Each open end of a brush mower's deck needs a curtain that yields to standing growth and hangs back down to catch what the blades throw. It hangs on a steel lip between two folded corners 980 mm apart, on five M6 bolts at 0, ±238 and ±476 mm from the middle, under a steel strip. From the row of bolts, the lip ends 17 mm lower, the blades turn 81 mm lower and the deck's skids run 97 mm lower. The blade tips come within 70 mm of the lip's outer face. Sun, rain, stones and stubble wear it; 1,000 a year.

The curtain has to bend thousands of times and must never reach a blade. EPDM sheet of 5 mm stands sun and rain, and is heavy enough to fall back by itself.

Its lower edge lies 86 mm below the bolts: 5 mm lower than the blades, so that it covers their plane, and 11 mm above the skids' running face, so that it doesn't drag on flat ground. Below the lip 69 mm hang free. Even folded straight inward, that is less than the 70 mm to the blade tips.

It is 978 mm wide, which leaves 1 mm at each folded corner. Above the bolts it stands up 13 mm, enough for the strip to clamp it along its whole width and not just at the holes.

A steel-rule die cuts the outline and the five 6.6 mm holes in one stroke. At 1,000 a year that simple die pays, and the holes always match the lip. The corners have a 3 mm radius.

The model, in FreeCAD:

```python
"""Skirt."""

import FreeCAD as App
import Part
from FreeCAD import Vector

CLEARANCE = {3: 3.4, 4: 4.5, 5: 5.5, 6: 6.6, 8: 9, 10: 11, 12: 13.5, 16: 16.5}  # holes for screws
SKIRT_T, SKIRT_HALF, SKIRT_TOP, SKIRT_HEIGHT = 5, 489, 264, 99
SKIRT_BOLT_Z = 251
SKIRT_BOLT_X = (-476, -238, 0, 238, 476)


def block(x0, x1, y0, y1, z0, z1, r=0):
    """A box between limits, with its upright edges rounded."""
    box = Part.makeBox(x1 - x0, y1 - y0, z1 - z0, Vector(x0, y0, z0))
    if not r:
        return box
    upright = [e for e in box.Edges if e.BoundBox.ZLength > (z1 - z0) / 2]
    return box.makeFillet(r, upright)


top = SKIRT_TOP - SKIRT_BOLT_Z
height = SKIRT_HEIGHT
t = SKIRT_T

plate = block(-SKIRT_HALF, SKIRT_HALF, top - height, top, 0, t, 3)
holes = [Part.makeCylinder(CLEARANCE[6] / 2, t + 2, Vector(x, 0, -1)) for x in SKIRT_BOLT_X]

result = plate.cut(holes)
Part.show(result)
```
